- Needed: 120 a year, four to a robot.
- Sits on the hollow stem of a suction cup, takes the push of the cup's spring, and ends the stem's travel both ways.
- Datum: height above the tank wall with the cup in its middle position.
- Stem: 9.9 across, ends at 80, with a 2 mm cross hole at 74.5 for a spring pin 14 long.
- Spring: 14 outside, 12 inside, seated from 77 up to 100; pushes with 15 N.
- Guide below: its flat top is at 55. The stem must stop after 17 mm down.
- Housing round it: bore 15, closed at 100 but for a 5 mm air port in the middle. The stem must stop after 5 mm up.
- Up to 250 N on the upper stop.
- The cup's air is drawn up the stem and out of that port, also at the stop. The air is wet.

Two stops, a spring seat and a guide for the coils fit in one turned piece of 6061.

The collar proper is 14.4 across and 5 thick. Its lower face at 72 meets the guide after 17 mm, and its upper face at 77 carries the spring. At 14.4 it clears the 15 mm housing and covers the ends of the 14 mm pin, which passes through collar and stem at half its thickness.

A spigot 11.7 across stands inside the spring and keeps the coils in line. It ends at 95, so it meets the housing's end after exactly 5 mm of rise. The spring is therefore never crushed solid by the stop. The spigot's wall is 0.85, which at 250 N makes about 9 MPa.

The 10 mm bore runs right through. It stands round the 5 mm port even when the spigot rests on the housing's end, so the pump keeps drawing.

CAD program (CadQuery, mm):

```python
"""Spring collar."""

import cadquery as cq

CUP_REACH = 17
CUP_RISE = 5
STEM_D = 10
GUIDE_TOP = 55
COLLAR_Z, COLLAR_D, COLLAR_T, STEM_PIN = GUIDE_TOP + CUP_REACH, 14.4, 5, (2, 14)
SPRING_Z = COLLAR_Z + COLLAR_T
SPRING_FITTED = 23
SPRING_D = 14
SPRING_WIRE = 1
STEM_PIN_Z = COLLAR_Z + COLLAR_T / 2
COLLAR_TOP = SPRING_Z + SPRING_FITTED - CUP_RISE


def make_spring_collar():
    """Ends the cup's stroke both ways: its face meets the guide, and its spigot the housing's end."""
    spigot = SPRING_D / 2 - SPRING_WIRE - 0.15
    collar = (
        cq.Workplane("XY", origin=(0, 0, COLLAR_Z))
        .circle(COLLAR_D / 2)
        .extrude(COLLAR_T)
        .faces(">Z")
        .workplane()
        .circle(spigot)
        .extrude(COLLAR_TOP - SPRING_Z)
        .faces(">Z")
        .edges()
        .chamfer(0.1)
        .faces(">Z")
        .workplane()
        .hole(STEM_D)
        .faces("<Z")
        .edges()
        .chamfer(0.3)
    )
    stem_pin = (
        cq.Workplane("YZ", origin=(0, 0, STEM_PIN_Z))
        .circle(STEM_PIN[0] / 2)
        .extrude(COLLAR_D, both=True)
    )
    return collar.cut(stem_pin)


result = make_spring_collar()
```
